A small hopping toy of about 22 g stands on two feet, and a piezo disc under them makes current at each landing. Design the left foot. Datum: the leg's axis at floor level.

- The ABS leg is 3 mm wide and 4.6 mm fore and aft. It ends 4 mm above the floor.
- The right foot mirrors this one about a plane 9.9 mm inward. The two must become one rigid frame.
- Disc: centre 9.9 mm inward and 4 mm ahead; brass 27 x 0.12 mm, flush with the sole; ceramic 20 x 0.13 mm on top of it.
- The brass is held only ahead of a line 7 mm ahead of the datum. Each landing must bend the disc's rear edge up by 0.6 mm and no more. Nothing may touch the ceramic then.
- The toy's centre of mass wanders from 4 to 9 mm ahead of the datum. It must not tip over.
- Side push: 30 N on the pair.
- It should look like a chick's foot, in orange.
- 200,000 a year.

The foot is a stand, a glue joint and a bending jig in one, so I mould it in ABS, which cements to the leg and to the other foot. The longest of three front toes reaches 20 mm ahead of the leg and a rear toe 13.5 mm behind it, well outside the range of the centre of mass.

The inner toe and an instep bar are cut flat, at the sole 0.025 mm short of the middle plane, where they are cemented to their twins. The bar also backs the ceramic against a finger. The ankle has a socket of 3.1 x 4.7 mm, 4.5 mm deep, for the leg.

Under the sole, a 27.4 mm recess takes the brass. From the glue line rearward the sole rises by 2 degrees. The heel's pad begins 17.1 mm behind that line, so it lands after 17.1 x tan 2° = 0.6 mm, with over 0.1 mm still free above the ceramic. The toes are hollow with walls of about 0.95 mm, to save mass and avoid sink marks.

The part in CadQuery (millimetres):

```python
"""Foot left. The inner toe and the instep end in flats, where they are cemented to those of the other foot."""

from math import radians, tan
import cadquery as cq

DRAFT = 1
SLIP = 0.1  # play of what is glued or only laid in
DISC_D, DISC_T, CERAMIC_D, CERAMIC_T = 27, 0.12, 20, 0.13  # a standard 27 mm piezo disc
HINGE_Y, HEEL_RISE, CERAMIC_GAP, DISC_PLAY = -3, 2, 0.15, 0.4  # HEEL_RISE: degrees
LEG_X, LEG_Y = 9.9, 4
FRONT_TOES = ((42, 18.5, 5.6, 4, 5.2, 3.2), (8, 20.5, 6.2, 4.8, 5.4, 3.4), (-36, 18.5, 6.4, 5.8, 5.8, 3.6))
REAR_TOE = (196, 14, 5, 4.2, 4.6, 3.6)  # it keeps the chick from rocking over backward
INSTEP = (-90, 13, 4.4, 4.2, 3.6, 3.4)  # a bar to the other foot, which backs the ceramic against a finger
TOE_ROUND, TOE_WALL, FOOT_GAP = 1.8, 0.95, 0.05
ANKLE_D, ANKLE_H, ANKLE_SOCKET = 7.8, 8.5, 4.5
LEG_T = 3
LEG_W = 4.6
BEYOND = 99  # the size of what cuts away a whole side


def toe(angle, length, root_w, tip_w, root_h, tip_h, inset=0):
    """A toe from the middle of the ankle; with inset, the hollow under it."""
    top = cq.Plane((0, 0, root_h - inset), (1, 0, 0), (0, tip_h - root_h, length))
    return (
        cq.Workplane("XY")
        .polyline([(-root_w / 2 + inset, 0), (-tip_w / 2 + inset, inset - length), (tip_w / 2 - inset, inset - length), (root_w / 2 - inset, 0)])
        .close()
        .extrude(root_h + 1, taper=2 * DRAFT)
        .cut(cq.Workplane(top).rect(BEYOND, BEYOND).extrude(BEYOND))
        .edges()
        .filter(lambda e: e.Center().z > 0.1 and e.Center().y < -1)
        .fillet(TOE_ROUND - inset)
        .rotate((0, 0, 0), (0, 0, 1), angle)
    )


def foot_hollow():
    hollow = cq.Workplane("XY").circle(ANKLE_D / 2 - TOE_WALL).extrude(1)
    for sizes in (*FRONT_TOES, REAR_TOE, INSTEP):
        hollow = hollow.union(toe(*sizes, inset=TOE_WALL))
    socket = (
        cq.Workplane("XY", origin=(0, 0, ANKLE_H - ANKLE_SOCKET - TOE_WALL))
        .rect(LEG_T + SLIP + 2 * TOE_WALL, LEG_W + SLIP + 2 * TOE_WALL)
        .extrude(ANKLE_H)
    )
    inner_side = (
        cq.Workplane("YZ", origin=(FOOT_GAP / 2 + TOE_WALL - LEG_X, 0, 0))
        .rect(BEYOND, BEYOND)
        .extrude(-BEYOND)
    )
    return hollow.cut(socket).cut(inner_side)


def sole_relief():
    """Under a foot: the seat of the disc's brass, the room over its ceramic, and the rise toward the heel, whose pad stands down behind the disc."""
    clear = DISC_T + CERAMIC_T + CERAMIC_GAP
    rim, slope = (DISC_D + DISC_PLAY) / 2 - HINGE_Y, tan(radians(HEEL_RISE))
    pad = rim + clear
    disc = cq.Workplane("XY", origin=(-LEG_X, -LEG_Y, 0))
    brass = disc.circle((DISC_D + DISC_PLAY) / 2).extrude(DISC_T)
    ceramic = disc.circle(CERAMIC_D / 2 + DISC_PLAY).extrude(clear - 0.02)
    rise = (
        cq.Workplane("YZ", origin=(0, HINGE_Y - LEG_Y, 0))
        .polyline([(0, 0), (DISC_D, 0), (DISC_D, DISC_D * slope), (pad, pad * slope), (rim, clear + rim * slope), (0, clear)])
        .close()
        .extrude(DISC_D, both=True)
    )
    return brass.union(ceramic).union(rise)


foot = (
    cq.Workplane("XY")
    .circle(ANKLE_D / 2)
    .extrude(ANKLE_H, taper=1.5 * DRAFT)
    .faces(">Z")
    .edges()
    .fillet(0.5)
)
for sizes in (*FRONT_TOES, REAR_TOE, INSTEP):
    foot = foot.union(toe(*sizes))

flat = cq.Plane((FOOT_GAP / 2 - LEG_X, 0, 0), (0, 1, 0), (1, 0, -tan(radians(DRAFT * 0.6))))
leg_socket = (
    cq.Workplane("XY", origin=(0, 0, ANKLE_H - ANKLE_SOCKET))
    .rect(LEG_T + SLIP, LEG_W + SLIP)
    .extrude(ANKLE_H)
)

result = (
    foot.cut(cq.Workplane(flat).rect(BEYOND, BEYOND).extrude(-BEYOND))
    .cut(foot_hollow())
    .cut(sole_relief())
    .cut(leg_socket)
)
```
